Please design the small gear on the motor that rolls a welding robot's forearm. It drives a 62-tooth spur gear, module 1, 20° pressure angle, 10 mm wide, at 44 mm centre distance. Take the motor's flange as datum: the large gear lies from 19.5 to 29.5 mm in front of it.

The motor shaft is Ø8, ends at 30 mm, and has a flat 0.5 mm deep from 5 mm onward. Motor and gear go in together through a Ø30 bore, so everything on the shaft must pass it. Keep at least 8 mm clear of the flange for the shaft seal.

Peak torque is about 1 N m, reversing, at up to 6560 r/min in grease. There are 400 a year.

The centre distance fixes the count: 2 × 44 − 62 = 26 teeth. Their tip diameter is 28 mm, which passes the Ø30 bore with 1 mm all round.

At 1 N m the tooth force is only 1/0.013 = 77 N. Wear decides the material, since the pitch line runs at about 9 m/s and the load reverses. The piece is turned from 42CrMo4 bar and hobbed; the teeth are hardened and the Ø8 bore is ground afterwards, so that the teeth run true. The teeth are thinned by 0.06 mm for backlash.

The toothed part is 10 mm wide, to match the large gear. Behind it stands a hub, Ø18 and 8 mm long, with a cross thread M4 for a set screw on the shaft's flat. This keeps the thread out of the teeth. The hub starts 11.5 mm from the motor's flange, clear of the seal.

The part in CadQuery (millimetres):

```python
"""J4 pinion, on the motor that rolls the forearm. Z = 0 is the hub's end, 11.5 mm in front of the motor's flange; Z points away from the motor."""

import math
import cadquery as cq

J4_TEETH = (62, 26)
BACKLASH = 0.06
LEAD_IN = 0.5  # chamfer of a fit


def spur(teeth, z, module=1):
    """The outline at height z of an involute gear of 20 degrees, a gap on +X."""
    pitch, press = module * teeth / 2, math.radians(20)
    base, root, tip = pitch * math.cos(press), pitch - 1.25 * module, pitch + module

    def involute(r):
        a = math.acos(min(base / r, 1))
        return math.tan(a) - a

    def gap(r):
        return (math.pi * module / 2 + BACKLASH) / (2 * pitch) - involute(pitch) + involute(r)

    def at(r, a):
        return (r * math.cos(a), r * math.sin(a))

    step = math.tau / teeth
    gear = cq.Workplane("XY", origin=(0, 0, z)).moveTo(*at(root, -gap(root)))
    for a in (k * step for k in range(teeth)):
        up = [at(r, a + gap(r)) for r in (root, pitch, tip)]
        down = [at(r, a + step - gap(r)) for r in (tip, pitch, root)]
        gear = gear.lineTo(*up[0]).threePointArc(up[1], up[2]).lineTo(*down[0]).threePointArc(down[1], down[2])
    return gear.close()


C = LEAD_IN
PINION_HUB, PINION_HUB_L, PINION_W, SHAFT_D = 18, 8, 10, 8
TAP_D = 4

hub = cq.Workplane("XY").circle(PINION_HUB / 2).extrude(PINION_HUB_L)
teeth = spur(J4_TEETH[1], PINION_HUB_L).extrude(PINION_W)

# Shaft bore, with the hub's end chamfered inside and out
pinion = (
    hub.union(teeth)
    .faces(">Z").workplane(origin=(0, 0, 0)).hole(SHAFT_D)
    .faces("<Z").edges().chamfer(C)
)

# Set screw, through one wall of the hub
tap = (
    cq.Workplane("YZ", origin=(PINION_HUB / 2, 0, PINION_HUB_L / 2))
    .circle(TAP_D / 2)
    .extrude(-(PINION_HUB / 2 - 1.5))
)

result = pinion.cut(tap)
```
